- Axle for the roller by which a charged closing spring rests on its release pawl, in a circuit breaker. The roller must turn easily, since a small coil pulls the pawl from under it.
- Needed: 2,000 a year.
- Distances from the face of the arm that carries it:
  - arm: 8.5 mm thick, with an M8 thread right through; a fixed plate passes 1.2 mm behind it
  - roller: 8 mm wide, 20 mm outside, 16 mm bore, with 0.2 mm of play at each side
  - between roller and axle: a needle cage 12 x 16 x 8 mm without an inner ring
  - pawl: bears on the roller from 1.6 to 7.6 mm, and must not touch the axle
- Load: the spring's 2350 N acts on the shaft at a lever of 3.2 mm, and the roller sits at 36 mm, so 2350 x 3.2 / 36 = 210 N at rest, and more as the roller lands.
- In the built drive it can be reached only from the roller's side.

Needles that run straight on the axle need a hard, ground race, while a hard thread would be brittle. Case-hardening steel gives both in one turned piece: the journal is hardened and ground, and the thread stays soft.

- **Journal:** 11.99 mm, and 8.4 mm long for the roller and its play. The undercut at the head is only 1.1 mm long, so that the needles keep their race.
- **Neck:** 6.4 mm behind the shoulder, so the shoulder clamps flat on the arm. If the neck had to take all the bending, it would see 32 x 210 x (4.6 + 0.9) / (π x 6.4³) = 45 MPa at its thread end, which leaves plenty for the landing.
- **Thread:** M8, ending 7.5 mm behind the shoulder. That is 1 mm inside the arm's back, so it can't scrape the fixed plate.
- **Head:** 18 mm across and 3 mm high, to keep the roller on. A head of 15 mm would be 1 mm smaller than the roller's 16 mm bore, so the roller could slide off over it and let the charged spring go. At 18 mm it overlaps the bore by 1 mm at each of its two round sides and still stays 1 mm inside the roller's rim, clear of the pawl. Two flats, 13 mm apart, take a spanner from the open side.

CAD program (FreeCAD, mm):

```python
"""Roller stud."""

import math

import FreeCAD as App
import Part
from FreeCAD import Vector

RACE_PLAY = 0.01  # off a ground shaft on which needles run
END_PLAY = 0.2
UNDERCUT = (0.6, 0.3, 1.1, 2.5)  # DIN 509 E: radius, depth, ramp, length
SIDES = (-1, 1)
PIN_D = 12
ROLLER_T = 8
STUD_HEAD = (18, 3, 13)  # across, high, flats; wider than the roller's bore of 16, to keep the roller on
STUD_RELIEF, STUD_UNDERCUT = (6.4, 0.9, 2.4), (0.5, 0.2, 0.5, 1.1)  # behind the thread: neck, floor, length; a short undercut leaves the needles their race


def half_section(*corners):
    """The outline (radius, z) of a round piece; a third number rounds that corner."""
    points = [Vector(c[0], 0, c[1]) for c in corners]
    edges, last = [], points[0]
    for i in range(1, len(corners)):
        point = points[i]
        if len(corners[i]) == 3:
            radius = corners[i][2]
            back = (points[i - 1] - point).normalize()
            on = (points[(i + 1) % len(points)] - point).normalize()
            half = back.getAngle(on) / 2
            inward = (back + on).normalize()
            start = point + back * (radius / math.tan(half))
            middle = point + inward * (radius / math.sin(half) - radius)
            end = point + on * (radius / math.tan(half))
            edges.append(Part.LineSegment(last, start).toShape())
            edges.append(Part.Arc(start, middle, end).toShape())
            last = end
        else:
            edges.append(Part.LineSegment(last, point).toShape())
            last = point
    edges.append(Part.LineSegment(last, points[0]).toShape())
    return Part.Face(Part.Wire(edges))


shoulder, (head, high, flats) = ROLLER_T + 2 * END_PLAY, STUD_HEAD
neck, floor, length = STUD_RELIEF
radius, deep, ramp, run = STUD_UNDERCUT
race = (PIN_D - RACE_PLAY) / 2
top = shoulder + high
lead = 0.4

profile = half_section(
    (0, -7.5),
    (4 - lead, -7.5),
    (4, -7.5 + lead),
    # relief behind the thread
    (4, -length),
    (neck / 2, -floor),
    (neck / 2, 0, UNDERCUT[0]),
    (race, 0),
    # undercut below the head
    (race, shoulder - run),
    (race - deep, shoulder - (run - ramp)),
    (race - deep, shoulder, radius),
    (head / 2, shoulder),
    (head / 2, top - lead),
    (head / 2 - lead, top),
    (0, top),
)
stud = profile.revolve(Vector(0, 0, 0), Vector(0, 0, 1), 360)

for s in SIDES:  # spanner flats
    x = min(s * flats / 2, s * head)
    stud = stud.cut(Part.makeBox(head - flats / 2, 2 * head, high, Vector(x, -head, shoulder)))

result = stud
Part.show(result)
```
